Back wall of the weighing chamber, carrying three door drives. Datum: pan axis, z = 0 on the deck; front face at y = 76.

- Deck: M3 screws from below at (±60, 85) and (±60, 104); 3.8 mm pegs at (±36, 98); cable collar, 20.8 mm, at (0, 96); M3 earth stud at (22, 104).
- Side motors, shafts down, at (±88, 97): 4 mm boss, M1.6 screws at ±4.5 mm along y.
- Top rail, 21 mm wide: seat at z = 253.5, M2.5 screws at (0, 84) and (0, 109.7). A pinion, 19.2 x 6 mm, rises through the seat at y = 97, its hub toward +x. Its motor stands on a bracket that the same screws clamp under the seat; the bracket's upright plate is at x = 9 to 10.5.
- Top door's arm, 26 mm wide: slides through the wall above the rail, from z = 259.5 up.
- Rear cover: 186 x 266 mm inside, back at y = 113. M3 screws at x = ±70, z = 10 and 256; one at (0, 116.5, 242.5).
- Snap-in cap: opening 18 x 21 mm at z = 65.
- Front slots: eight, 33 x 2.2 mm, upright, at x = ±44.2 and ±48.4, z = 29 and 63.7; polyester tape shuts them from behind.

A hand may shove the top door rearward with 15 N. Wiped with ethanol. Inside bends: one thickness minimum. 3,000 yearly.

One sheet can be wall, motor mount and rail seat together, which keeps the drives in line with the doors. Stainless 304 of 1.5 mm stands wiping with ethanol and takes press nuts, so every M3 screw has a thread. Nuts and earth stud must be the hardened kind made for stainless sheet; ordinary ones don't bite in it.

The sheet is bent into a channel 185.5 mm wide. The lower flange stands on the deck and carries the side motors; lips about 16 mm high at the back meet the cover. A shove of 15 N on the top rail, 258 mm up, bends the lower corner: 15 × 258 / 70 mm³ = 55 MPa, far below yield. But the sheet alone would lean 15 × 258³ / (3 × 193,000 MPa × 52 mm⁴) = 8.6 mm there. It relies on the cover, screwed to both lips, to stiffen it, so the top door isn't to be used with the cover off. How far the two lean together is still to be measured.

The top rail and the door's arm need a gap, so a notch 28 mm wide is cut there, which clears the arm by 1 mm at each side. Its metal isn't lost: a 21 mm strip folds rearward as the rail's seat, then down to a screw in the cover. The seat is open at one side for pinion and hub.

One peg has a round hole and the other a slot, which takes up their spacing. The front also has eight narrow upright slots. The tape behind them must be on, or they let draughts into the chamber.

CAD program (CadQuery, mm):

```python
"""Wall plate. The deck, z = 0 in the brief, is at z = 78 here (DECK_Z)."""

import cadquery as cq

SHEET = 1.5  # every bend has an inner radius of one thickness


def pair(x, *rest):
    return [(x, *rest), (-x, *rest)]


MOTOR_SCREWS = pair(4.5, 0)
DECK_Z = 78
CABLE_HOLE = (0, 96)
CABLE_D = 17
MODULE = 0.8
TEETH = 22
GEAR_W = 6
GEAR_R = MODULE * TEETH / 2
PITCH_X = 96.8
TOP_SLIDE_Z = 336.3
PINION_Y = 97
RAIL_BACK = -4.8
TOP_RAIL_SCREWS = (84, 109.7)
WALL_Y = 76
WALL_REAR = 115
WALL_TOP = 346.5
WALL_T = 2
SHEET_W = 185.5
SHEET_TOP = 343.5
WALL_NOTCH = 14
VENT_X, VENT_Z, VENT_L, VENT_W = (44.2, 48.4), (107, 141.7), 33, 2.2
LID_Z = 143
LID_HOLE = (18, 21)
WALL_SCREWS, WALL_COVER_SCREWS = [*pair(60, 85), *pair(60, 104)], [*pair(70, 88), *pair(70, 334)]
WALL_PEGS, WALL_PEG_D = pair(36, 98), 4
EARTH_STUD = (22, 104)
TAB_Z = TOP_SLIDE_Z + RAIL_BACK
SPINE_H = 3.5
TAB_SCREW = (0, TAB_Z - 11)
CLINCH_HOLE = 4.2


def block(x0, x1, y0, y1, z0, z1):
    return cq.Workplane("XY").box(x1 - x0, y1 - y0, z1 - z0, centered=False).translate((x0, y0, z0))


SIDE_DRIVES = [(x, PINION_Y) for x, _ in pair(PITCH_X - GEAR_R, 0)]
LIP_Y = WALL_REAR - WALL_T

# sheet folded into a channel, open at the sides, and at the rear between two lips 15.75 mm high
low, high = DECK_Z + SHEET / 2, SHEET_TOP - SHEET / 2
outside = block(-SHEET_W / 2, SHEET_W / 2, WALL_Y, LIP_Y, DECK_Z, SHEET_TOP).edges("|X").fillet(2 * SHEET)
inside = (
    block(-SHEET_W / 2, SHEET_W / 2, WALL_Y + SHEET, LIP_Y - SHEET, DECK_Z + SHEET, SHEET_TOP - SHEET)
    .edges("|X")
    .fillet(SHEET)
)
wall = (
    outside.cut(inside)
    .cut(block(-SHEET_W / 2, SHEET_W / 2, LIP_Y - 2 * SHEET, LIP_Y + 1, low + 15, high - 15))
    .cut(block(-WALL_NOTCH, WALL_NOTCH, 0, WALL_REAR, TAB_Z - 5, WALL_TOP))
)

# carries the top rail
tab_rear = LIP_Y + SPINE_H
tab = (
    cq.Workplane("YZ", origin=(SHEET - WALL_NOTCH, 0, 0))
    .polyline(
        [
            (WALL_Y, TAB_Z - 6),
            (WALL_Y, TAB_Z),
            (tab_rear, TAB_Z),
            (tab_rear, TAB_Z - 16),
            (tab_rear - SHEET, TAB_Z - 16),
            (tab_rear - SHEET, TAB_Z - SHEET),
            (WALL_Y + SHEET, TAB_Z - SHEET),
            (WALL_Y + SHEET, TAB_Z - 6),
        ]
    )
    .close()
    .extrude(8.5 - (SHEET - WALL_NOTCH))
    .edges("|X")
    .edges(">>Z[-2]")
    .fillet(SHEET)
    .edges("|X")
    .edges(">Z")
    .fillet(2 * SHEET)
)
wall = wall.union(tab).cut(
    block(-GEAR_W / 2 - 0.8, WALL_NOTCH, PINION_Y - 9.8, PINION_Y + 9.8, TAB_Z - 3, TAB_Z)
)
wall = wall.cut(
    cq.Workplane("XY", origin=(0, 0, TAB_Z))
    .pushPoints([(0, y) for y in TOP_RAIL_SCREWS])
    .circle(2.7 / 2)
    .extrude(-SHEET)
)

# upright slots, taped shut from behind, and the cap's opening
wall = wall.cut(
    cq.Workplane("XZ", origin=(0, WALL_Y, 0))
    .pushPoints([p for x in VENT_X for z in VENT_Z for p in pair(x, z)])
    .slot2D(VENT_L, VENT_W, 90)
    .pushPoints([(0, LID_Z)])
    .rect(*LID_HOLE)
    .extrude(-SHEET)
)

# floor: N20 motors, cable, pegs, earth stud and clinch nuts
wall = wall.cut(
    cq.Workplane("XY", origin=(0, 0, DECK_Z))
    .pushPoints(SIDE_DRIVES)
    .circle(2.2)
    .pushPoints([(x, y + s) for x, y in SIDE_DRIVES for s, _ in MOTOR_SCREWS])
    .circle(0.9)
    .pushPoints([CABLE_HOLE])
    .circle((CABLE_D + 4.5) / 2)
    .pushPoints(WALL_PEGS[:1])
    .circle(WALL_PEG_D / 2)
    .pushPoints(WALL_PEGS[1:])
    .slot2D(WALL_PEG_D + 1.5, WALL_PEG_D)  # takes up the pegs' spacing
    .pushPoints([EARTH_STUD])
    .circle(3 / 2)
    .pushPoints(WALL_SCREWS)
    .circle(CLINCH_HOLE / 2)
    .extrude(SHEET)
)

for x, _ in pair(SHEET_W / 2, 0):  # the rear flanges clear the cover's round corners
    wall = wall.cut(block(x - 1, x + 1, LIP_Y - 6, WALL_REAR, DECK_Z, WALL_TOP))

# clinch nuts for the cover, in the flanges and the tab
for y, places in ((LIP_Y, WALL_COVER_SCREWS), (tab_rear, [TAB_SCREW])):
    wall = wall.cut(
        cq.Workplane("XZ", origin=(0, y, 0)).pushPoints(places).circle(CLINCH_HOLE / 2).extrude(SHEET)
    )

result = wall
```
